Two people's hands or one pair must be able to slide and lift a mist cabinet by its plastic tank. Each side of the tank has a pocket for this, 96 × 44 mm at the mouth with 14 mm corners, 20 mm deep, its sides closing in by 5°. The part wanted lines that pocket and gives the fingers a clean edge. Two M4 screws pass through the pocket's floor, 28 mm to each side of its middle and 8 mm above it, each over a rubber washer that is 1.2 mm thick when squeezed. With the tank drained the cabinet weighs about 10 kg, so reckon with 100 N a side, jerk included. Disinfectant gets on it and is wiped off. 200 a year.

It is a small cup with drafted walls and a rim. At 200 a year I have it laser-sintered in PA12 and painted; a mould would hardly be used.

The cup follows the pocket with 0.6 mm of clearance, so it still drops in if the moulding varies a little. The two screws share the 100 N, 50 N each across them. The fingers lift at up to 20 mm in front of the floor, though, which tips the cup about the rim's upper edge, 21 mm above the screws: that adds 100 × 20 / 21 = 95 N of pull, 48 N each. Together that is about 70 N a screw, which is little for an M4, and the pull presses on the floor under its head with less than 2 MPa. Its walls and floor are 1.8 mm thick. The floor's underside is 18.8 mm deep, which leaves just the 1.2 mm for the squeezed washers.

Inside there is room of about 91 × 39 mm, enough for four fingers, and 19 mm of depth from the rim's face. The inner corners at the floor are rounded, so a cloth reaches them.

The rim is 2 mm thick and measures 120 × 58 mm. It overlaps the mouth by 12 mm at the ends and 7 mm above and below, and hides the pocket's moulded edge. Left square, its own inner edge would press into the fingers under the 100 N, so the inner and outer edges of the rim's face are rounded by 1.5 mm. That is the clean edge that was asked for, and it leaves 0.5 mm of the rim's thickness upright at the outside.

CAD program (CadQuery, mm):

```python
"""Grip, drawn lying on its back: z = 0 is the tank's face at the middle of the pocket's mouth, z points out of the tank and y up."""

import math
import cadquery as cq


def tan(angle): return math.tan(math.radians(angle))


GRIP_W = 96
GRIP_H = 44
GRIP_DEEP = 20
GRIP_SCREWS, GRIP_FLOOR = [(28, 8), (-28, 8)], 3 - GRIP_DEEP


def oblong(w, h, r):
    return cq.Sketch().rect(w, h).vertices().fillet(r).reset()


def cup(wall):
    """The pocket's tapered body, its faces moved inward by the wall."""
    sections = []
    for z in (wall + 0.6 - GRIP_DEEP, wall):
        by = wall - z * tan(5)
        section = oblong(GRIP_W - 2 * by, GRIP_H - 2 * by, 14 - by)
        sections.append(section.moved(cq.Location((0, 0, z))))
    return (
        cq.Workplane("XY")
        .placeSketch(*sections)
        .loft(ruled=True)
        .faces("<Z")
        .edges()
        .fillet(4.5 - wall)
    )


rim = cq.Workplane("XY").placeSketch(oblong(GRIP_W + 24, GRIP_H + 14, 16)).extrude(2)

holes = (
    cq.Workplane("XY", origin=(0, 0, GRIP_FLOOR))
    .pushPoints(GRIP_SCREWS)
    .circle(4.5 / 2)
    .extrude(-3)
)

result = (
    cup(0.6)
    .union(rim)
    .cut(cup(2.4))
    .cut(holes)
    .faces(">Z")
    .edges()
    .fillet(1.5)  # both edges of the rim's face, for the fingers
)
```
